- Carries a drone's flight controller and radio modem above its power board.
- Datum: centre of the four supports' top plane.
- Supports: soft dampers with M3 threads at (±32, ±25), 2 N/mm together. They let the load sway.
- Flight controller: 46 x 60 mm, 75 g, at the centre. Modem: 24 x 36 mm, 25 g, at x = 42. Both are stuck on.
- Hazard: bare 50 V battery terminals stand beside it from x = ±59.5, higher than the support plane.
- Leads rise past it from y = 37.
- The whole should swing near 20 Hz, half the rotors' 40 Hz in hover.
- Dry, closed space; 60 a year.

A metal tray that sways against two terminals would short a battery, so the material has to insulate. G10 laminate does, and stays stiff at 2 mm. I cut it to outline from sheet.

The modem ends at x = 54, so the tray reaches 56 mm, and the same on the other side, so that it fits either way round. It stops 3.5 mm short of the terminals at rest; contact is harmless. The controller is 60 mm long, so 64 mm of width supports all of it and clears the leads.

At 112 x 64 x 2 mm it weighs about 27 g. With the two units that makes 0.127 kg, and √(2,000 / 0.127) / 2π = 20 Hz, as asked. Four 3.2 mm holes match the dampers, and their screw heads clear both units. R8 corners have nothing to catch a lead.

CAD program (build123d, mm):

```python
"""Controller tray. It insulates: on its dampers it can sway against the batteries' bare terminals, which stand beside it."""

from build123d import *

def corners(x, y):
    return [(x, y), (-x, y), (-x, -y), (x, -y)]


BOARD_HOLE = 3.2
DAMPERS = corners(32, 25)
TRAY_SIZE = (112, 64, 2)
BELOW = (Align.CENTER, Align.CENTER, Align.MAX)
UP = (0, 0, 1)


def facing(point, way):
    """A place whose z points out of the face."""
    return Plane(origin=point, z_dir=way).location


def on(points, z, way=UP):
    return [facing((x, y, z), way) for x, y in points]


def bore(places, diameter, depth, lead_in=0):
    with Locations(*places):
        Cylinder(diameter / 2, depth, align=BELOW, mode=Mode.SUBTRACT)
        if lead_in:
            Cone(diameter / 2, diameter / 2 + lead_in, lead_in, align=BELOW, mode=Mode.SUBTRACT)


size = TRAY_SIZE
holes = DAMPERS
radius = 8

with BuildPart() as part:
    with BuildSketch():
        RectangleRounded(size[0], size[1], radius)
    extrude(amount=size[2])
    bore(on(holes, size[2]), BOARD_HOLE, size[2])

result = part.part
```
